When a gloved finger straightens, a gap opens under its middle joint, and this part helps to fill it. The glove's two sleeves there are tubes of 21 mm outside diameter. They are cut to meet at a finger bent by 80°, so each ends in an ellipse of 27.4 by 21 mm. They stay joined on the back, down to mid-height at both sides. Below that, the edges part as the finger opens, by 17.6 mm at the lowest point and by nothing at the sides.

Two equal pieces fill the gap. Each is sewn to one sleeve's edge, and the two are sewn to each other. Design that piece. In a bent finger both must fold away flat without a lump against the skin, and the finger must not feel them pull when it is straight. Yearly need: 1,600.

The gap is widest at the bottom and closes to nothing at the sides, so the piece is a crescent. Its inner edge is half of the sleeve's own ellipse, 13.7 by 10.5 mm in half axes, and needs no easing in when sewn. Its outer edge is an arc of 15.2 mm radius round a focus of that ellipse, which includes 1.5 mm of hem. So it comes no nearer to any point of the inner edge than half the gap there plus the hem: 10.3 mm at the lowest point, 7.7 mm halfway round and 1.5 mm at the sides.

At the lowest point two of them, laid open edge to edge, span 20.6 mm. The two hems take 3.0 mm of that, which leaves the 17.6 mm that are needed, so the knit need not stretch there.

Half of a larger ellipse, 24.0 by 12.0 mm, would be too narrow toward the sides. Halfway round from the lowest point to the side, the sleeves part by 12.5 mm, but such a leaf is only 3.4 mm wide, so the pair spans 6.7 mm with the hems counted in, and 3.7 mm without them. The knit would have to stretch to more than three times its width, and the finger would feel it pull. With the arc the pair spans 15.5 mm there, and 12.5 mm without the hems. That makes the leaf 30.4 mm across at its widest, instead of 24.0 mm. It stands out 4.7 mm at each side of the sleeve, which still clears the next finger in a half-closed hand.

I choose a thin knit of 0.5 mm. Folded, the pair adds only 1 mm under the bent joint. Being flat and symmetrical, one cut shape serves both sides of every finger.

CAD program (FreeCAD, mm):

```python
"""Finger gusset. One leaf of a pleat. Its inner edge is sewn to a sleeve's mitre and its outer edge to the other leaf; laid open, the two fill the gap all round: they span 20.6 at the lowest point, hems included, where 17.6 are needed."""

import math
import FreeCAD as App
import Part
from FreeCAD import Vector

FINGER_BENDS = (30, 80, 30)
GUSSET_T, GUSSET_HEM = 0.5, 1.5
sleeve = 10.5  # the sleeve's radius
bend = FINGER_BENDS[1]

half = math.radians(bend / 2)
mitre = sleeve / math.cos(half)

focus = (GUSSET_T + sleeve) * math.tan(half)  # a focus of the inner ellipse: an arc round it leaves half the gap and the hem everywhere
radius = mitre + GUSSET_HEM
y_outer = math.sqrt(radius**2 - focus**2)
outer = Part.Arc(Vector(0, -y_outer, 0), Vector(focus + radius, 0, 0), Vector(0, y_outer, 0))

centre = GUSSET_T * math.tan(half)
ellipse = Part.Ellipse(Vector(centre, 0, 0), mitre, sleeve)
end = math.acos(-centre / mitre)  # where the ellipse meets x = 0
y_inner = sleeve * math.sin(end)

profile = Part.Wire([
    outer.toShape(),
    Part.LineSegment(Vector(0, y_outer, 0), Vector(0, y_inner, 0)).toShape(),
    Part.ArcOfEllipse(ellipse, 0, end).toShape(),
    Part.ArcOfEllipse(ellipse, -end, 0).toShape(),
    Part.LineSegment(Vector(0, -y_inner, 0), Vector(0, -y_outer, 0)).toShape(),
])

result = Part.Face(profile).extrude(Vector(0, 0, GUSSET_T))
Part.show(result)
```
